- Turns a steering horn 45° each way; 50,000 a year. Heights in mm from the shaft's lower end.
- Bearings: 5 mm bore at 0-2.5, 6 mm bore at 14.1-16.6.
- Driven at 2.6 to 1 by a steel pinion: module 0.6, 10 teeth, shift 0.35, centres 11.0, full teeth from 6.4 to 11.2.
- On the pinion's axis also turn a 16.23 wheel at 2.95-3.95 and a 15.1 wheel at 11.2-13.2.
- Case walls stand 8.6 from the axis.
- Horn: standard 25-tooth spline, 5.9 over 5.3, top at 21.7, above a roof at 17.8; M3 screw.
- A potentiometer shaft, 3.0 across with flats 1.5 apart, enters the lower end by 2.1 and must feel no end load.
- A 2x6 stop pin stands at radius 5.65, top at 13.3, facing away from the pinion at mid-travel.
- Load: 1.47 N m, with 147 N sideways at the top.

Torque passes from wheel to horn, and side pull from horn to bearings, so wheel, shaft and spline are one piece with no joint to work loose. It is turned from C360 brass, then hobbed and broached. At the pitch radius of 7.8 the teeth take 188 N. A 4.5 face, 4.3 of it in mesh, gives about 210 MPa at the root, under brass's yield near 310.

The neighbours set the shaft. A 5.5 stem clears the lower wheel by 0.13, and a 6.5 collar clears the upper one by 0.2. The collar ends 0.15 below the upper bearing, which is the end play. Journals of 4.99 and 5.99 slip into the bearings.

A round groove, 5.2 across, ends the spline. The slot in the foot is 1.51 wide and 2.4 deep, so the potentiometer's flats slide freely. The stop pin's blind hole, 1.98 across, leaves 0.4 under the tooth roots, on a side that never meshes within the travel.

CAD program (CadQuery, mm):

```python
"""Output gear. Foot, wheel, journal and spline in one, from the foot's end; the stop pin's hole lies on +x.
Constants that end in _Z or _TOP are heights above the base of the case, which lies 21.5 below the foot's end."""

import math
import cadquery as cq


class Gear:
    def __init__(self, module, teeth, shift, thinned, topped=0.0):
        self.module = module
        self.teeth = teeth
        self.shift = shift
        self.thinned = thinned  # taken off the tooth's thickness, for backlash
        self.topped = topped  # taken off the outside diameter, to keep a land on the tips or room round them

    @property
    def tip_d(self):
        return self.module * (self.teeth + 2 + 2 * self.shift) - self.topped

    @property
    def root_d(self):
        return self.module * (self.teeth - 2.5 + 2 * self.shift)


OUTPUT_WHEEL = Gear(0.6, 26, 0, 0.01, 0.1)
PRESSURE_ANGLE = 20
OUTPUT_Z, OUTPUT_B = 27.7, 4.5
END_PLAY = 0.15
RUN = 0.01
PIN_GRIP = 0.02
RELIEF = 0.2
UPPER_BEARING, LOWER_BEARING = (6, 10, 2.5), (5, 9, 2.5)  # MR106 and MR95: bore, outside, width
UPPER_BEARING_Z, LOWER_BEARING_Z = 35.6, 21.5  # pressed into roof and deck, 14.1 apart; the output slips into both
STOP_D = 2.0
STOP_R = 5.65
STOP_DEPTH = 3.4
STOP_HOLE_D = STOP_D - PIN_GRIP
SPLINE_TEETH, SPLINE_D, SPLINE_ROOT_D, SPLINE_LAND = 25, 5.9, 5.3, 0.12  # 25T servo horn standard
SPLINE_TOP = 43.2
OUTPUT_L, WHEEL_H = SPLINE_TOP - LOWER_BEARING_Z, OUTPUT_Z - LOWER_BEARING_Z  # from the foot of the shaft
NECK_Z, NECK_D, NECK_R = 38.75, 5.2, 0.75  # a round groove under the spline
COLLAR_D, COLLAR_TOP, STEM_D = 6.5, UPPER_BEARING_Z - END_PLAY, 5.5
JOURNAL_D, FOOT_D = UPPER_BEARING[0] - RUN, LOWER_BEARING[0] - RUN
HORN_SCREW_D, HORN_THREAD_L, HORN_TAP_D, HORN_HOLE_L, HORN_SINK_D = 3.0, 5.0, 2.5, 6.2, 3.4  # M3 horn screw
SLOT_L, SLOT_R, SLOT_DEPTH = 3.7, 0.55, 2.4  # the potentiometer's flats slide in it, free of the output's end play
POT_FLATS = 1.5
SLOT_W = POT_FLATS + RUN


def tooth_outline(gear):
    """Involute teeth, one of them centred on +x."""
    pressure = math.radians(PRESSURE_ANGLE)
    base_r = gear.module * gear.teeth / 2 * math.cos(pressure)
    root_r, tip_r = gear.root_d / 2, gear.tip_d / 2
    thickness = gear.module * (math.pi / 2 + 2 * gear.shift * math.tan(pressure)) - gear.thinned
    involute = lambda angle: math.tan(angle) - angle
    half = lambda r: thickness / (gear.module * gear.teeth) + involute(pressure) - involute(math.acos(min(base_r / r, 1)))
    polar = lambda r, angle: (r * math.cos(angle), r * math.sin(angle))
    foot_r, pitch = root_r + gear.module / 4, 2 * math.pi / gear.teeth
    start_r = max(base_r, foot_r)
    middle_r = (start_r + tip_r) / 2
    outline = cq.Workplane("XY").moveTo(*polar(foot_r, -half(foot_r)))
    for k in range(gear.teeth):
        turn = k * pitch
        if start_r > foot_r:
            outline = outline.lineTo(*polar(start_r, turn - half(start_r)))
        outline = (
            outline.threePointArc(polar(middle_r, turn - half(middle_r)), polar(tip_r, turn - half(tip_r)))
            .threePointArc(polar(tip_r, turn), polar(tip_r, turn + half(tip_r)))
            .threePointArc(polar(middle_r, turn + half(middle_r)), polar(start_r, turn + half(start_r)))
        )
        if start_r > foot_r:
            outline = outline.lineTo(*polar(foot_r, turn + half(foot_r)))
        outline = outline.threePointArc(polar(root_r, turn + pitch / 2), polar(foot_r, turn + pitch - half(foot_r)))
    return outline.close()


def spline_corners():
    """The outline of the horn spline: straight flanks between a land on each tooth and one in each gap."""
    pitch = 2 * math.pi / SPLINE_TEETH
    lands = [(d / 2, (k + at) * pitch + side * SPLINE_LAND / d) for k in range(SPLINE_TEETH) for d, at in ((SPLINE_D, 0), (SPLINE_ROOT_D, 0.5)) for side in (-1, 1)]
    return [(r * math.cos(angle), r * math.sin(angle)) for r, angle in lands]


foot_h, collar_h, neck_h = LOWER_BEARING[2], COLLAR_TOP - LOWER_BEARING_Z, NECK_Z - LOWER_BEARING_Z
tip_cone = cq.Workplane(obj=cq.Solid.makeCone(SPLINE_D / 2 - RELIEF + OUTPUT_L, SPLINE_D / 2 - RELIEF, OUTPUT_L))
gear = (
    cq.Workplane("XY", origin=(0, 0, neck_h))
    .polyline(spline_corners())
    .close()
    .extrude(OUTPUT_L - neck_h)
    .intersect(tip_cone)
)

# foot, stem, collar, journal, neck and wheel
shaft = (
    cq.Workplane("XZ")
    .polyline([
        (0, 0), (FOOT_D / 2 - RELIEF, 0), (FOOT_D / 2, RELIEF), (FOOT_D / 2, foot_h), (STEM_D / 2, foot_h), (STEM_D / 2, WHEEL_H), (COLLAR_D / 2, WHEEL_H),
        (COLLAR_D / 2, collar_h), (JOURNAL_D / 2, collar_h), (JOURNAL_D / 2, neck_h), (0, neck_h),
    ])
    .close()
    .revolve(360, (0, 0, 0), (0, 1, 0))
)
neck = (
    cq.Workplane("XZ")
    .moveTo(NECK_D / 2 + NECK_R, neck_h)
    .circle(NECK_R)
    .revolve(360, (0, 0, 0), (0, 1, 0))
)
wheel = tooth_outline(OUTPUT_WHEEL).extrude(OUTPUT_B).translate((0, 0, WHEEL_H))
gear = gear.union(shaft).cut(neck).union(wheel)

# hole of the horn screw
gear = (
    gear.faces(">Z").workplane().hole(HORN_SCREW_D, HORN_THREAD_L)
    .faces(">Z").workplane().cskHole(HORN_TAP_D, HORN_SINK_D, 90, HORN_HOLE_L)
)

# drive slot with its lead-in, and the stop pin's hole
slot = cq.Workplane("XY").rect(SLOT_L, SLOT_W).extrude(SLOT_DEPTH).edges("|Z").fillet(SLOT_R)
gear = gear.cut(slot)
gear = gear.newObject(gear.faces("<Z").val().innerWires()[0].Edges()).chamfer(RELIEF)
stop_hole = (
    cq.Workplane("XY", origin=(STOP_R, 0, WHEEL_H + OUTPUT_B))
    .circle(STOP_HOLE_D / 2)
    .extrude(-STOP_DEPTH)
)
gear = gear.cut(stop_hole)

result = gear
```
